Each wheel axle of a 190 kg robot needs a housing on a 6 mm steel side plate; that makes 240 a year. From the plate's outer face, the 25 mm axle has its shoulder 9 mm inward. Two sealed 25 × 47 × 12 mm bearings follow it outward, 11 mm apart. The wheel's 40 mm hub boss, on which a 40 × 52 × 7 mm lip seal runs, starts 29 mm outward, and the wheel's disc 38.5 mm outward. A sprocket turns 12.9 mm inward. The plate has a 56.3 mm hole and four M6 threads on a 70 mm square. The wheel can press with 930 N, 29.5 mm outward, and be dragged sideways with 750 N at its 125 mm radius. The chain can pull 2.5 kN, 16.5 mm inward. On driven axles a gearbox's reaction can add 640 N, 46.5 mm inward. Dirty wash water reaches the outside.

Chain pull sets the load. It acts 13.5 mm inside the inner bearing's centre, with the bearings' centres 23 mm apart, so that bearing takes 2.5 × 36.5 / 23 = 4.0 kN. The gearbox can add 0.64 × 66.5 / 23 = 1.9 kN. Spread over the 47 × 12 mm seat, 5.9 kN is about 10 MPa, which 6061 aluminium bears easily. A wheel dragged sideways loads the outer bearing a little less: 750 × 125 / 23 = 4.1 kN, plus 1.3 kN from the weight.

Everything that matters is round and concentric, so the housing is turned from bar and then drilled. A 56 mm spigot centres it in the plate and takes the radial load off the bolts. The spigot ends 12 mm inward, 0.9 mm short of the sprocket.

Both bearings share one 47 mm bore, cut in one setting so that they line up. A 41 mm shoulder stops the inner one, and a groove for a standard circlip holds the outer one. Beyond the groove the bore opens to 52 mm for the seal.

The flange is 118 mm across and 10 mm thick, with four 6.6 mm holes. The nose ends 37 mm outward, 1.5 mm from the wheel's disc.

The model, in build123d:

```python
"""Axle housing. z = 0 is the shoulder under the inner bearing, 9 mm inward of the plate's outer face; +z points outward, to the wheel."""

from functools import cache
from build123d import *

HALF_W = 300
SKIN = 1.5
BEAM = 50
PLATE_OUT = HALF_W - SKIN - BEAM
COLLAR_Y = 239.5
BEARING_GAP = 11
HOUSING_BOLTS = 70
PILOT_D = 56
HUB_Y = COLLAR_Y + 2 * 12 + BEARING_GAP
CLEAR = {3: 3.4, 4: 4.5, 5: 5.5, 6: 6.6, 8: 9, 10: 11}
TIGHT = 0.01
CUT, SIDES = Mode.SUBTRACT, (-1, 1)
Z = Vector(0, 0, 1)


def square(x, y=None):
    return [(u * x, v * (y or x)) for u in SIDES for v in SIDES]


def peg(d, length, points=((0, 0, 0),), way=Z, mode=Mode.ADD):
    """Cylinders that start at the points and run along way."""
    with Locations(*[Plane(Vector(p), z_dir=way) for p in points]):
        Cylinder(d / 2, length, align=(Align.CENTER, Align.CENTER, Align.MIN), mode=mode)


def holes(d, depth, points, way=-Z):
    peg(d, depth, points, way, CUT)


def on(z, points):
    return [(*p, z) for p in points]


def turned(*points, edge=0.5, mode=Mode.ADD):
    """Revolves (diameter, z) points about Z. Square outside corners are broken by edge, or by a point's third number."""
    corners, outline = [Vector(p[0] / 2, p[1]) for p in points], []
    sense = sum(a.cross(b).Z for a, b in zip(corners, corners[1:] + corners[:1]))
    for k, p in enumerate(corners):
        a, b = corners[k - 1] - p, corners[(k + 1) % len(corners)] - p
        c = points[k][2] if len(points[k]) > 2 else edge
        broken = c and p.X > 0 and b.cross(a).Z * sense > 0 and abs(a.dot(b)) < 1e-6 and min(a.length, b.length) > 1.5 * c
        outline += [p + a.normalized() * c, p + b.normalized() * c] if broken else [p]
    with BuildSketch(Plane.XZ) as half:
        Polygon(*outline, align=None)
    revolve(half.sketch, Axis.Z, mode=mode)


@cache
def make_axle_housing():
    flange, clip, seat = PLATE_OUT - COLLAR_Y, HUB_Y - COLLAR_Y, 47 - TIGHT
    with BuildPart() as housing:  # two 6005 bearings, a DIN 472 ring and a 40 x 52 x 7 lip seal
        turned((41, -3), (PILOT_D, -3), (PILOT_D, flange), (118, flange), (118, flange + 10), (64, flange + 10), (64, clip + 11), (52, clip + 11), (52, clip + 4),
               (seat, clip + 4), (seat, clip + 1.85, 0), (49.5, clip + 1.85), (49.5, clip), (seat, clip, 0), (seat, 0), (41, 0))
        holes(CLEAR[6], 10, on(flange + 10, square(HOUSING_BOLTS / 2)))
    return housing.part


result = make_axle_housing()
```
